The upper wheel carriages of our cable-climbing robot swing on links, and this is the outer one. We need 20 a year.

Take the body pivot as the origin. There the link turns on a 12 mm journal, 7.4 long between two faces, in a flanged plastic bush of 12 × 14 × 7 (flange 1 thick, 20 across). The carriage's 8 mm pin is 95.1 away and runs in a bush of 8 × 10 × 7.5. A round brace joins the front and rear links; its M5 screw sits 65.6 along the line of centres and 5.1 off it, on the side away from the cable. The body's cover ends in a 30 mm radius round the pivot, and the link shouldn't show beyond that there.

The worst load is 1.2 kN of tension, on the thinnest cable with the springs fully pressed. It lives outdoors and swings about 60° by hand.

A flat link in tension is a laser job: 6 mm 6061-T6, with both bush seats reamed afterwards in a jig so that all links have the same centres. Six millimetres plus the 1 mm bush flange leaves 0.4 of play on the 7.4 journal. Anodising suits it to the weather.

The carriage end has an 11 mm radius round a 10 mm seat. That leaves 2 × 6 × 6 = 72 mm², so 1.2 kN gives 17 MPa. The pivot end is a disc of 28 radius, inside the cover's 30.

The bar runs to the side of the disc away from the cable, and the 5.5 brace hole lies on its middle. Where it leaves the disc it is about 10.7 off the line of pull: 1,200 × 10.7/576 + 1,200/144 = 31 MPa, which the alloy carries easily. A 10 mm fillet eases the inner corner where bar and disc meet.

CAD program (build123d, mm):

```python
"""Outer link."""

import math
from build123d import *

DOWN = (Align.CENTER, Align.CENTER, Align.MAX)
CLEAR = {3: 3.4, 4: 4.5, 5: 5.5, 6: 6.6}  # clearance holes
LEAD_IN = 0.4


def polar(length, angle, start=(0, 0)):
    return start[0] + length * math.cos(math.radians(angle)), start[1] + length * math.sin(math.radians(angle))


def heading(a, b):
    return math.degrees(math.atan2(b[1] - a[1], b[0] - a[0]))


HORN = (161, 360)
SPACER_D = 12
AIM_Z, AIM, AXLE_R = 391, 45, 87  # the upper carriages point at this height, at this angle, with their axles so far out
LUG_PITCH = 42
LUG_Z = -42
LINK_T = 6
PIN_D = 8
BUSH_OD = {PIN_D: 10, SPACER_D: 14}
CARRIAGE = polar(AXLE_R, AIM, (0, AIM_Z))
OUTER_PIN, INNER_PIN = [polar(LUG_Z, AIM + 90, polar(way * LUG_PITCH / 2, AIM, CARRIAGE)) for way in (1, -1)]
INNER_PIVOT = (138.5, 332.5)
LINK_L, LINK_ANGLE = math.dist(HORN, OUTER_PIN), heading(HORN, OUTER_PIN)
INNER_L, INNER_ANGLE = math.dist(INNER_PIVOT, INNER_PIN), heading(INNER_PIVOT, INNER_PIN)
OUTER_HUB_R = 28
OUTER_END_R = 11
OUTER_BAR_R = 13
BRACE_AT = 30
TAIL_L = 57
TAIL_ANGLE = -62
TAIL_SEAT_D = 6
TOGGLE_L = 235
BRACE = polar(-BRACE_AT, AIM + 90, OUTER_PIN)


def pierce(d):
    Cylinder(d / 2, 400, mode=Mode.SUBTRACT)


def lead_in(d):
    Cone(d / 2, d / 2 + LEAD_IN, LEAD_IN, align=DOWN, mode=Mode.SUBTRACT)


def bore(d, thick):
    """A reamed hole with a lead-in at both faces, which lie evenly about the place."""
    pierce(d)
    with Locations(*[facing((0, 0, way * thick / 2), (0, 0, way)) for way in (1, -1)]):
        lead_in(d)


def facing(point, way):
    """A place whose z axis points that way."""
    return Plane(point, z_dir=way).location


def lobe(a, ra, b, rb):
    """Two circles and the tangents between them."""
    way = heading(a, b)
    spread = math.degrees(math.acos((ra - rb) / math.dist(a, b)))
    with BuildSketch() as outline:
        with BuildLine():
            back = ThreePointArc(polar(ra, way + spread, a), polar(-ra, way, a), polar(ra, way - spread, a))
            front = ThreePointArc(polar(rb, way - spread, b), polar(rb, way, b), polar(rb, way + spread, b))
            Line(back @ 1, front @ 0)
            Line(front @ 1, back @ 0)
        make_face()
    return outline.sketch


LINK_END, LINK_TAIL, LINK_BRACE = polar(LINK_L, LINK_ANGLE), polar(TAIL_L, TAIL_ANGLE), (BRACE[0] - HORN[0], BRACE[1] - HORN[1])
INNER_END = polar(INNER_L, INNER_ANGLE)
LINK_BORES = {  # H7
    "outer": [((0, 0), BUSH_OD[SPACER_D]), (LINK_END, BUSH_OD[PIN_D])],
    "inner": [((0, 0), BUSH_OD[SPACER_D]), (INNER_END, BUSH_OD[PIN_D]), (LINK_TAIL, TAIL_SEAT_D)],
    "toggle": [((0, 0), BUSH_OD[PIN_D]), ((TOGGLE_L, 0), BUSH_OD[PIN_D])],
}


def link_bores(link):
    for at, d in LINK_BORES[link]:
        with Locations(at):
            bore(d, LINK_T)


root = polar(OUTER_HUB_R - OUTER_BAR_R, AIM)
with BuildPart() as link:
    with BuildSketch() as outline:
        add(lobe(root, OUTER_BAR_R - 0.5, LINK_END, OUTER_END_R))
        Circle(OUTER_HUB_R)
        fillet(outline.vertices().filter_by(lambda v: abs(math.hypot(v.X, v.Y) - OUTER_HUB_R) < 0.01 and v.X < 0), 10)
        with Locations(LINK_BRACE):
            Circle(CLEAR[5] / 2, mode=Mode.SUBTRACT)
    extrude(amount=LINK_T / 2, both=True)
    link_bores("outer")

result = link.part
```
